When a trip coil fires, its plunger has to turn a 16 mm latch shaft by 15 degrees, and this part on the shaft's end makes that happen. With the shaft's axis and the outer face of the side plate as datum, the plunger strikes 46 mm from the axis and 17 mm from the plate, square to that arm, with up to 60 N over a 12 mm stroke; the shaft ends 21 mm out and has a 4 mm cross hole 7 mm out. A light return spring of about 4 N, wire 0.8 mm, hooks on 38 mm from the axis, at right angles to the arm on the side away from the coil, and 11 mm from the plate; it pulls parallel to the arm, toward the plunger's line. The mechanism must stay free for years without service in an outdoor cabinet; 600 a year.

Hub, two arms and a spring peg lie in different planes. Milling that from solid 600 times a year is slow, so it is investment cast in steel, then reamed and zinc plated. A casting tends to crack at a sharp inside corner as it cools, so these have radii of 1 mm, but 0.8 mm at the peg's foot, where the arm's end stands out only 1 mm round it.

At 46 mm, 15 degrees take 46 x sin 15 = 11.9 mm, the whole stroke. The striking end is rounded to 5 mm radius, so the plunger rolls on it as the arm tilts.

The hub is 24 mm across and starts 0.2 mm from the side plate. At 19.8 mm long it has room for the 4 mm cross pin and reaches out past the plunger's line. The arms are 6 mm thick. The striking arm tapers from about 11.5 mm at the hub. Its worst section, 26 mm from the axis, is 8.6 mm wide: 60 N x 20 mm gives 16 MPa.

The second arm carries a 6 mm peg that points back toward the plate, with a 3 mm eye in the spring's plane. The hook cannot slide off, and no extra pin is needed.

The model, in build123d:

```python
"""Paddle.

The origin is on the shaft's axis, as far out as the plunger's line; the side plate's outer face is at y = -17.
The plunger strikes at z = 46 and pushes toward -x.
"""

from math import acos, atan2, cos, degrees, dist, radians, sin, tan
from build123d import *

def polar(start, length, angle):
    return start[0] + length * cos(radians(angle)), start[1] + length * sin(radians(angle))


def heading(start, end):
    return degrees(atan2(end[1] - start[1], end[0] - start[0]))


O = (0, 0)
CHEEK_OUT = 38
RELEASE_PITCH = 92
HALF_SHAFT_D = 16
PADDLE, PADDLE_TAIL, PADDLE_R = RELEASE_PITCH / 2, 38, 5
COIL_Y = 55
PEG = 6
EYE = 0.5
PADDLE_HOOK_Y = COIL_Y - 6
VANE_WAY = -25  # for a variant with a vane; this part has none
CUT = Mode.SUBTRACT


def front(y):
    """The plane of x and z at y; it extrudes toward -y."""
    return Plane.XZ.offset(-y)


def across(axis, at):
    return {"x": Plane.YZ.offset(at), "y": front(at), "z": Plane.XY.offset(at)}[axis]


def run(section, axis, start, end, mode=Mode.ADD):
    """Extrudes a section along an axis; it is drawn in the other two, in the order x, y, z."""
    extrude(across(axis, start) * section, amount=end - start, dir=[float(axis == a) for a in "xyz"], mode=mode)


def boss(d, axis, start, end, places=(O,), mode=Mode.ADD):
    with BuildSketch() as circles:
        with Locations(*places):
            Circle(d / 2)
    run(circles.sketch, axis, start, end, mode)


def holes(d, axis, start, end, places=(O,)):
    boss(d, axis, start, end, places, CUT)


def outline(*corners):
    """A face through corners (u, v), or (u, v, radius) where rounded."""
    ends, edges = [], []
    for before, here, after in zip(corners[-1:] + corners[:-1], corners, corners[1:] + corners[:1]):
        p = Vector(*here[:2])
        if len(here) < 3 or not here[2]:
            ends.append((p, None, p))
            continue
        a, b = (Vector(*before[:2]) - p).normalized(), (Vector(*after[:2]) - p).normalized()
        half = radians(a.get_angle(b)) / 2
        ends.append((p + a * (here[2] / tan(half)), p + (a + b).normalized() * (here[2] / sin(half) - here[2]), p + b * (here[2] / tan(half))))
    for (start, middle, end), following in zip(ends, ends[1:] + ends[:1]):
        if middle is not None:
            edges.append(Edge.make_three_point_arc(start, middle, end))
        if (following[0] - end).length > 1e-6:
            edges.append(Edge.make_line(end, following[0]))
    return Face(Wire(edges))


def arm(p, r, q, s):
    """Sketches two circles and their tangents."""
    way, lean = heading(p, q), degrees(acos((r - s) / dist(p, q)))
    add(outline(polar(p, r, way - lean), polar(q, s, way - lean), polar(q, s, way + lean), polar(p, r, way + lean)))
    for centre, radius in ((p, r), (q, s)):
        with Locations(centre):
            Circle(radius)


def spring_peg(d, place, root, hook, way):
    """A cast peg from y = root; its eye at y = hook lies across the way of the spring."""
    boss(d, "y", *sorted((root, hook + (1 if hook > root else -1) * (EYE * d + 2))), [place])
    with Locations(Pos(spot(place, hook)) * Rot(0, -way, 0)):
        Cylinder(EYE * d / 2, d, mode=CUT)


def spot(p, y=0):
    """The point (x, z), at y."""
    return p[0], y, p[1]


def blend(part):
    """Rounds the inside corners of a casting."""
    borders = [edge for face in part.faces() for edge in face.edges()]
    fillet([edge for edge in part.edges() if borders.count(edge) == 2 and edge.is_interior], 1)


vane = False

hub = CHEEK_OUT + 0.2 - COIL_Y
with BuildPart() as part:
    with BuildSketch(front(3)):
        arm(O, 7, (0, PADDLE - 8), 3)
        arm((0, PADDLE - 8), 3, (0, PADDLE), PADDLE_R)
        arm(O, 4, (-PADDLE_TAIL, 0), 4)
        if vane:
            arm(O, 4, polar(O, PADDLE_TAIL, VANE_WAY), PADDLE_R)
    extrude(amount=6)
    boss(24, "y", hub, 3)
    blend(part)
    holes(HALF_SHAFT_D, "y", hub, 3)
    spring_peg(PEG, (-PADDLE_TAIL, 0), 0, PADDLE_HOOK_Y - COIL_Y, 90)
    foot = part.edges().sort_by_distance(spot((-PADDLE_TAIL, PEG / 2), -3))[0]
    fillet(foot, 0.8)  # the arm's end stands out only 1 round the peg
    holes(4, "x", -12, 12, [(CHEEK_OUT + 7 - COIL_Y, 0)])

result = part.part
```
